Design the body that joins a drone motor to the end of its arm. Origin: x outward from the motor axis, z up from the arm's axis.

- Arm: tube 20 mm outside, 18 inside, ending at x = -48.5, with a vertical 4 mm cross hole at x = -65.5.
- Below it, a separate cap grips the tube from x = -82.5 to -48.5. It has M2.5 threads at x = -78.5 and -52.5, y = ±14.5, and its face lies 0.4 mm below the axis.
- Motor plate: 2 mm thick, underside at z = 9.5, from x = -33.3 to 30.5, 45 mm at its widest (x = 16.5). Flush M2.5 screws at (-28.8, ±15.4) and (16, ±18).
- Motor: up to 60 mm across, on that plate. Its leads drop through the plate around x = -23.5 and go on into the tube.

Thrust is 27 N upward. The motor must stand upright without adjustment. Outdoors; 8,000 a year.

All thrust passes from the plate's rim to the tube, so the body is a hollow frame that narrows into a half collar. It is moulded in PA6-GF30 and open underneath, so one core forms the hollow, the saddle and its peg. The 3.95 mm peg stands in the cross hole and sets the motor upright.

Rails 2.4 mm thick carry the plate. Four bosses inside them take M2.5 inserts. The step behind the plate stands at x = -33.5 and clears a 60 mm motor by 3.5 mm.

At the tube's end the moment is 27 x 48.5 = 1.3 N m. The outer collar lugs therefore run into the shoulder with a 2 mm radius. The split face lies 0.4 mm above the axis, so a 0.8 mm gap stays under the screws. Flat seats are let into the slopes for their washers.

The leads pass under the shoulder and through a 17 mm half bore that covers the upper half of the tube's edge. The lower half stays bare, so the leads need a sleeve there. The nose has a window over a thin arched bar.

The part in CadQuery (millimetres):

```python
"""Motor mount."""

import math
import cadquery as cq

WALL = 2  # mouldings
DRAFT, PIN_DRAFT, SHUT_OFF = 1, 0.6, 3  # degrees: on walls, on core pins, and where the mould closes on itself
LEAD_IN, INSIDE_R = 0.5, 1
M25_HOLE = 2.9
M25_INSERT_D = 3.5
LUG_R = 3.5  # round an M2.5 insert
M25_WASHER_D = 6
WHEELBASE = 737
ARM_D, ARM_L = 20, 255
ARM_FROM = 65
CABLE_BORE, ARM_PLAY = 17, 0.3
PEG_AT = 17
PEG_D, PEG_H, PEG_EDGE = 3.95, 1.5, 0.3  # the saddle's peg stands in the arm's cross hole: it sets the motor upright and keeps the arm in
MOUNT_GAP = 0.8  # open with the collar screws at 0.15 N m beyond the drag of their lock, also on a tube at its lower limit; overtightened lugs meet
COLLAR_D, COLLAR_FROM = 24, -82.5
RIDGE_Z = 12.5
COLLAR_FACET = (5.5, 11.3)  # half width and height where the mount's slope meets the ridge
COLLAR_TO = ARM_FROM + ARM_L - WHEELBASE / 2
COLLAR_LUG_XS, COLLAR_LUG_Y, COLLAR_BLEND = (-78.5, -52.5), 14.5, 2
MOUNT_LUG_H = 6.5
WASHER_SEAT_D = M25_WASHER_D + 0.5
NECK, SHOULDER, WIDEST, NOSE = (-53, 6), (-44, 19), (16.5, 22.5), (30.5, 18.5)  # x, half width
SHOULDER_R, DECK_CORNER_R = 4, 1.5
STEP_X = -33.5
STEP_EDGE = 1
DECK_Z = 9.5
RAIL, DECK_BOSS_H = 2.4, 4.5
DECK_SCREWS = ((-28.8, 15.4), (16, 18))  # flush under the motor
NOSE_WINDOW_W, NOSE_SILL, NOSE_ARCH_W, NOSE_ARCH_H, NOSE_RAMP = 28, 2.2, 11, 2.4, 4


def tan(degrees):
    return math.tan(math.radians(degrees))


def both_sides(half):
    """A closed outline from its half at +y."""
    return [*half, *[(x, -y) for x, y in reversed(half) if y]]


COLLAR_LUGS = [(x, side * COLLAR_LUG_Y) for x in COLLAR_LUG_XS for side in (1, -1)]
DECK_HOLES = [(x, side * y) for x, y in DECK_SCREWS for side in (1, -1)]


def beyond(x, z, degrees, way):
    """All that lies past a leaning plane across an arm through x and z, towards +x or -x."""
    low, high = z - 1, RIDGE_Z + 1
    return (
        cq.Workplane("XZ")
        .polyline([
            (x + (low - z) * tan(degrees), low),
            (x + (high - z) * tan(degrees), high),
            (x + way * 10, high),
            (x + way * 10, low),
        ])
        .close()
        .extrude(COLLAR_D, both=True)
    )


def arm_bore(mouth, shoulder, through):
    """The seat of an arm tube, along x: a lead-in at its mouth, a shoulder, and the cable way beyond."""
    r = ARM_D / 2
    return (
        cq.Workplane("XY")
        .polyline([
            (mouth - 1, 0),
            (mouth - 1, r + LEAD_IN),
            (mouth, r + LEAD_IN),
            (mouth + LEAD_IN, r),
            (shoulder, r),
            (shoulder, CABLE_BORE / 2),
            (through, CABLE_BORE / 2),
            (through, 0),
        ])
        .close()
        .revolve(360, (0, 0, 0), (1, 0, 0))
    )


def peg(x):
    """Hangs from the crown of a saddle into the tube's cross hole."""
    r = PEG_D / 2
    return (
        cq.Workplane("XZ", origin=(x, 0, ARM_D / 2))
        .polyline([
            (0, 1),
            (r, 1),
            (r, 0),
            (r - (PEG_H - PEG_EDGE) * tan(PIN_DRAFT), PEG_EDGE - PEG_H),
            (r - PEG_H * tan(PIN_DRAFT) - PEG_EDGE, -PEG_H),
            (0, -PEG_H),
        ])
        .close()
        .revolve(360, (0, 0, 0), (0, 1, 0))
    )


def half_collar(lug_h):
    """One half of the collar round the tube, with four lugs blended into its flat sides, before the bore."""
    split_z = MOUNT_GAP / 2
    knee = COLLAR_D / 2 - (lug_h - split_z) * tan(DRAFT)
    plan = (
        cq.Workplane("XY", origin=(0, 0, split_z))
        .moveTo((COLLAR_FROM + COLLAR_TO) / 2, 0)
        .rect(COLLAR_TO - COLLAR_FROM + 2, COLLAR_D)
        .extrude(-1)
        .pushPoints([(x, 0) for x in COLLAR_LUG_XS])
        .slot2D(2 * COLLAR_LUG_Y + 2 * LUG_R, 2 * LUG_R, 90)
        .extrude(-1)
        .edges("|Z")
        .filter(lambda e: COLLAR_LUG_XS[0] < e.Center().x < COLLAR_LUG_XS[1] and abs(e.Center().y) < COLLAR_LUG_Y - 1)
        .fillet(COLLAR_BLEND)
    )
    collar = plan.faces(">Z").wires().toPending().extrude(lug_h - split_z, combine=False, taper=DRAFT)
    crown = (
        cq.Workplane("YZ", origin=(COLLAR_FROM, 0, 0))
        .polyline([(knee, lug_h), COLLAR_FACET, (-COLLAR_FACET[0], COLLAR_FACET[1]), (-knee, lug_h)])
        .close()
        .extrude(COLLAR_TO - COLLAR_FROM)
    )
    return collar.union(crown).cut(beyond(COLLAR_TO - 0.05, split_z, -2 * DRAFT, 1))


def mount_room():
    """The hollow under shoulder and motor plate, with four bosses hanging in it."""
    split_z = MOUNT_GAP / 2
    outline = both_sides([
        (NOSE[0] - RAIL, NOSE[1] - RAIL + 0.5),
        (WIDEST[0], WIDEST[1] - RAIL),
        (SHOULDER[0] + RAIL, SHOULDER[1] - RAIL),
        (COLLAR_TO + WALL, ARM_D / 2 + 1.5),
    ])
    plan = cq.Sketch().polygon([*outline, outline[0]]).vertices().fillet(INSIDE_R).reset()
    room = (
        cq.Workplane("XY", origin=(0, 0, split_z))
        .placeSketch(plan)
        .extrude(RIDGE_Z - WALL - split_z, taper=SHUT_OFF)
    )
    bosses = (
        cq.Workplane("XY", origin=(0, 0, DECK_Z - DECK_BOSS_H))
        .pushPoints([(x, y + math.copysign(LUG_R, y)) for x, y in DECK_HOLES])
        .slot2D(4 * LUG_R, 2 * LUG_R, 90)
        .extrude(DECK_BOSS_H + WALL, taper=-SHUT_OFF)
    )
    return room.cut(bosses)


def nose_arch(z):
    """The line of the bar under the nose's window, with its feet at a height."""
    return [(-NOSE_ARCH_W / 2 - NOSE_RAMP, z), (-NOSE_ARCH_W / 2, z + NOSE_ARCH_H), (NOSE_ARCH_W / 2, z + NOSE_ARCH_H), (NOSE_ARCH_W / 2 + NOSE_RAMP, z)]


split_z, top_z = MOUNT_GAP / 2, RIDGE_Z

# rails, shoulder, and a flat ridge along the collar
outline = both_sides([NOSE, WIDEST, SHOULDER, NECK, (COLLAR_FROM - 1, NECK[1])])
plan = (
    cq.Sketch()
    .polygon([*outline, outline[0]])
    .vertices()
    .filter(lambda v: COLLAR_FROM < v.X < STEP_X)
    .fillet(SHOULDER_R)
    .reset()
    .vertices()
    .filter(lambda v: v.X > 0)
    .fillet(DECK_CORNER_R)
    .reset()
)
mount = (
    cq.Workplane("XY", origin=(0, 0, split_z))
    .placeSketch(plan)
    .extrude(top_z - split_z, taper=DRAFT)
    .faces(">Z")
    .edges()
    .filter(lambda e: e.Center().x > COLLAR_FROM)
    .chamfer(STEP_EDGE)
    .union(half_collar(MOUNT_LUG_H))
)

# the outer lugs run into the shoulder with a radius, since all thrust passes here
blended = (
    cq.Workplane("XY", origin=(0, 0, split_z))
    .placeSketch(plan)
    .extrude(-1)
    .pushPoints([(COLLAR_LUG_XS[1], 0)])
    .slot2D(2 * COLLAR_LUG_Y + 2 * LUG_R, 2 * LUG_R, 90)
    .extrude(-1)
    .faces(">Z")
    .wires()
    .toPending()
    .offset2D(COLLAR_BLEND)
    .offset2D(-COLLAR_BLEND)
    .extrude(MOUNT_LUG_H - split_z, combine=False, taper=DRAFT)
)
mount = mount.union(blended).cut(beyond(COLLAR_FROM + 0.05, split_z, 2 * DRAFT, -1))

# step down to the seat of the motor plate
step = (
    cq.Workplane("XZ")
    .polyline([
        (STEP_X, DECK_Z),
        (NOSE[0] + 1, DECK_Z),
        (NOSE[0] + 1, top_z + 1),
        (STEP_X - tan(SHUT_OFF) * (top_z + 1 - DECK_Z), top_z + 1),
    ])
    .close()
    .extrude(WIDEST[1] + 1, both=True)
)
mount = (
    mount.cut(step)
    .cut(mount_room())
    .cut(arm_bore(COLLAR_FROM, COLLAR_TO + ARM_PLAY, SHOULDER[0]))
    .union(peg(COLLAR_TO - PEG_AT))
)

# window in the nose, over an arched bar
sill, flare = split_z + NOSE_SILL, tan(2 * SHUT_OFF) * DECK_Z
window = (
    cq.Workplane("YZ", origin=(NOSE[0] + 1, 0, 0))
    .polyline([
        (-NOSE_WINDOW_W / 2, sill),
        *nose_arch(sill),
        (NOSE_WINDOW_W / 2, sill),
        (NOSE_WINDOW_W / 2 + flare, top_z),
        (-NOSE_WINDOW_W / 2 - flare, top_z),
    ])
    .close()
    .polyline(nose_arch(split_z))
    .close()
    .extrude(-2 * RAIL - 1)
)

# flat seats for the washers, let into the collar's slopes
seats = (
    cq.Workplane("XY", origin=(0, 0, MOUNT_LUG_H))
    .pushPoints(COLLAR_LUGS)
    .circle(WASHER_SEAT_D / 2)
    .extrude(WALL, taper=-SHUT_OFF)
)
holes = (
    cq.Workplane("XY")
    .pushPoints(COLLAR_LUGS)
    .circle(M25_HOLE / 2)
    .pushPoints(DECK_HOLES)
    .circle(M25_INSERT_D / 2)
    .extrude(top_z + 1)
)

result = mount.cut(window).cut(seats).cut(holes)
```
